A small gear motor in a sealed, dry crawler hull drives a bevel pinion, and this part holds both in line; we need 600 a year. Take y = 0 at the motor's face with its shaft pointing to -y, z = 0 at shaft height and x = 0 at the hull's middle: the shaft is at x = 4, the motor has a boss 11.95 mm across and 0.9 mm high and four M2.5 threads on a 20 mm circle at 45 degrees, and the pinion's 8 mm hub runs in a 12 x 10 mm needle bearing, with up to 510 N of side load at its teeth, 14 mm from the motor's face. The hull's bay is 36 mm wide up to z = 14 and 48 mm wide below z = -15, where two downward-facing ledges have M2.5 threads at x = ±21, y = -9 and 1, and 2 mm dowel holes between them at y = -4.

The motor's shaft should not carry the pinion's side load alone, and the bevel mesh must stay where it is set. One bore, 11.98 mm and 11 mm long, therefore centres the motor's boss and holds the needle bearing, so both share an axis without adjustment.

The part is milled from 6061 bar. Its upright block is 32.8 mm wide, which leaves 1.6 mm to each wall of the bay. The foot is 5 mm thick and 47.4 mm wide and is bolted up under the ledges, so motor, bracket and pinion go in together from below. Two 2 mm dowels, pressed into the foot, take the mesh's position off the screws' clearance.

The motor's screws sit in 4.8 mm counterbores, 7 mm deep. Their heads stay below the face next to the gears, and a 4 mm web is left to clamp.

The model, in CadQuery:

```python
"""Motor bracket. One bore centres the motor and holds the needle bearing that takes the pinion's side load off the motor's shaft."""

from math import cos, radians, sin
import cadquery as cq

DOWEL_PRESS = 0.02
CLEARANCE = {1.6: 1.8, 2: 2.2, 2.5: 2.7, 3: 3.2, 4: 5, 5: 5.5}
DOWEL_D = 2
BAY_X = 18
BAY_ROOF = 14
LEDGE = -15
SUMP_X = 24
BOARD_SCREW_X = 21
MOTOR_X = 4
MOTOR_PCD = 20
BRACKET_T, BRACKET_WEB, BRACKET_FOOT, BRACKET_SCREW_YS = 11, 4, 5, (-9, 1)
NEEDLE_CUP = 12


def polar(r, angle):
    return r * cos(radians(angle)), r * sin(radians(angle))


BRACKET_SCREWS = [(s * BOARD_SCREW_X, y) for s in (1, -1) for y in BRACKET_SCREW_YS]
BRACKET_DOWELS = [(s * BOARD_SCREW_X, sum(BRACKET_SCREW_YS) / 2) for s in (1, -1)]
MOTOR_SCREWS = [polar(MOTOR_PCD / 2, 45 + 90 * k) for k in range(4)]

motor_face = cq.Workplane("XZ", origin=(MOTOR_X, -BRACKET_T, 0))
foot_top = cq.Workplane("XY", origin=(0, 0, LEDGE))

foot = (
    foot_top.center(0, sum(BRACKET_SCREW_YS) / 2)
    .rect(2 * (SUMP_X - 0.3), BRACKET_SCREW_YS[1] - BRACKET_SCREW_YS[0] + 6)
    .extrude(-BRACKET_FOOT)
    .edges("|Z")
    .fillet(1)
)

bracket = (
    cq.Workplane("XY", origin=(0, -BRACKET_T / 2, LEDGE))
    .box(2 * BAY_X - 3.2, BRACKET_T, BAY_ROOF - LEDGE - 1, centered=(True, True, False))
    .union(foot)
    .copyWorkplane(motor_face)
    .hole(NEEDLE_CUP - DOWEL_PRESS)
    .copyWorkplane(motor_face)
    .pushPoints(MOTOR_SCREWS)
    .cboreHole(CLEARANCE[2.5], 4.8, BRACKET_T - BRACKET_WEB)
    .copyWorkplane(foot_top)
    .pushPoints(BRACKET_SCREWS)
    .hole(CLEARANCE[2.5])
    .copyWorkplane(foot_top)
    .pushPoints(BRACKET_DOWELS)
    .hole(DOWEL_D)
)

result = bracket
```
